This lid closes the 6.4 kg battery of a spraying drone, and the pack is carried by it. Heights are from the deck on which the pack rests, plan positions from the pack's centre. It sits on the case's 300 x 104 mm flange at 2.5 mm, which has a tongue 34 mm wide that reaches 56.5 mm aft of the centre, with screw posts at ±142 by ±44 mm that end at 14 mm. A bow handle bolts on with M4 screws at ±60 mm; a 12 mm push button stands 30 mm aft; a heat sink's plate, 40 x 56 x 2.4 mm, lies 105 mm to the left with its top at 38 mm. On the aft side an airframe latch hooks over at 32 mm, its tip 52.6 mm and its leaf 56.9 mm from the centre. Rain, hosing, possible cell fire, and a snatched lift of three times the weight apply, for 15,000 packs a year.

Cells underneath mean a flame-retardant plastic, PC-ABS V0, and a box with this many openings and bosses means injection moulding.

The roof lies at 38 mm and is 2.4 mm thick, so the heat sink's plate lies flush in its window, to be glued round its edge. The window is narrowest at the roof's underside, where it measures 40.6 x 56.6 mm and leaves the plate 0.3 mm a side for the glue. A close fit of 0.02 mm a side would be less than the moulding and the plate vary, and many plates would not go in. The side walls are 2 mm.

A snatched lift gives 3 x 6.4 x 9.81 = 190 N at the handle. Each handle screw has a 10 mm boss under the roof, and a rib runs across the lid through it, so the pull spreads toward the side walls instead of bending the roof alone. Four deep screw wells take the load down to the case's posts. A bead of sealant at the rim, which also runs round the lug on the flange's tongue, shuts the joint. The wells fill with rain, however, and their screw holes lead into the pack, as do the handle's, so sealant must also go on the tops of the four posts and under both feet of the handle.

At the back a hollow lug, 34 mm wide, rises to 32 mm. With its draft it still reaches about 3 mm under the latch's hook, and it stays clear of the leaf.

CAD program (build123d, mm):

```python
"""Battery lid."""

from math import radians, tan
from build123d import *

def oblong(length, width, radius=0, x=0, y=0):
    return [(x + i * length / 2, y + j * width / 2, radius) for i, j in ((1, -1), (1, 1), (-1, 1), (-1, -1))]


def four(x, y):
    return [(x, y), (-x, y), (-x, -y), (x, -y)]


def pair(x, y):
    return [(x, y), (-x, y)]


CUT = Mode.SUBTRACT
DRAFT = 1.5
PIN_DRAFT = 0.6
COVER_WALL = 2
CLEAR = {2.2: 2.5, 2.5: 2.9, 2.9: 3.3, 3: 3.4, 3.5: 4, 4: 4.5, 4.2: 4.5, 5: 5.5, 6: 6.6}  # clearance holes by screw size
CASE_FLANGE = (300, 104, 10)
CASE_SCREWS = four(142, 44)
PACK_LID, GRIP_SPAN = 38, 120
SWITCH_X = -105.25
SWITCH_PAD = (26, 56, 1)
PACK_SINK_WIDTH = 40
LID_ROOF = 2.4
LUG, LUG_TOP = oblong(34, 13, 2, y=CASE_FLANGE[1] / 2 - 2), 32


def outline(corners, inset=0):
    """The face inside rounded corners, with every side moved in by inset."""
    points, bends = [Vector(c[0], c[1]) for c in corners], []
    for k, corner in enumerate(corners):
        come, go = (points[k] - points[k - 1]).normalized(), (points[(k + 1) % len(points)] - points[k]).normalized()
        tip = points[k] + Vector(-come.Y - go.Y, come.X + go.X) * (inset / (1 + come.dot(go)))
        radius = corner[2] if len(corner) > 2 else 0
        radius = radius and max(radius - (inset if come.cross(go).Z > 0 else -inset), 0.4)
        reach = radius * tan(radians(come.get_angle(go)) / 2)
        bends.append((tip - come * reach, come, tip + go * reach))
    edges = []
    for (start, way, end), (following, _, _) in zip(bends, bends[1:] + bends[:1]):
        if (end - start).length > 1e-6:
            edges.append(Edge.make_tangent_arc(start, way, end))
        edges.append(Edge.make_line(end, following))
    return Face(Wire(edges))


def skin(sections):
    """A solid ruled through (corners, height, inset)."""
    return Solid.make_loft([Pos(0, 0, z) * outline(corners, inset).outer_wire() for corners, z, inset in sections], ruled=True)


def block(corners, z0, z1, edge=0, inset=0, draft=DRAFT):
    """An outline drawn from z0 to z1, narrowing by the draft, with its far edge rounded."""
    if draft:
        solid = skin([(corners, z0, inset), (corners, z1, inset + abs(z1 - z0) * tan(radians(draft)))])
    else:
        solid = Solid.extrude(Pos(0, 0, z0) * outline(corners, inset), (0, 0, z1 - z0))
    return solid.fillet(edge, solid.edges().group_by(Axis.Z)[-1 if z1 > z0 else 0]) if edge else solid


def turned(profile, inset=0):
    """A profile revolved about z."""
    return Solid.revolve(Plane.XZ * outline(profile, inset), 360, Axis.Z)


def peg(d, z0, z1, draft=PIN_DRAFT):
    """A boss or core pin, d across at z0 and narrowing toward z1."""
    return turned([(0, z0), (d / 2, z0), (d / 2 - abs(z1 - z0) * tan(radians(draft)), z1), (0, z1)])


with BuildPart() as lid:
    add(block(oblong(*CASE_FLANGE), 2.5, PACK_LID, 7))
    add(block(LUG, 2.5, LUG_TOP))
    add(block(LUG, 2.5, LUG_TOP - LID_ROOF, inset=COVER_WALL), mode=CUT)
    add(block(oblong(*CASE_FLANGE), 2.5, PACK_LID - LID_ROOF, 5, inset=COVER_WALL), mode=CUT)
    add([Pos(x, y) * peg(12, 14, PACK_LID, -1) & block(oblong(*CASE_FLANGE), 2.5, PACK_LID - 1, 6, inset=1) for x, y in CASE_SCREWS])
    with Locations(*CASE_SCREWS):
        add(peg(7.2, 16, PACK_LID, -1), mode=CUT)
        add(peg(CLEAR[3.5], 14, 16), mode=CUT)
    with Locations(*pair(GRIP_SPAN / 2, 0)):
        add(block(oblong(1.4, CASE_FLANGE[1] - 10), PACK_LID - 1.5, PACK_LID - 6, draft=1))
        add(peg(10, PACK_LID - 1, PACK_LID - 6))
        add(peg(CLEAR[4], PACK_LID, PACK_LID - 6, -1), mode=CUT)
    add(block(oblong(PACK_SINK_WIDTH, SWITCH_PAD[1], x=SWITCH_X), PACK_LID - LID_ROOF, PACK_LID, inset=-0.3, draft=-PIN_DRAFT), mode=CUT)  # heat sink's plate, with room for glue
    with Locations((0, 30)):
        add(peg(12.2, PACK_LID - 3, PACK_LID, -1), mode=CUT)  # power button

result = lid.part
```
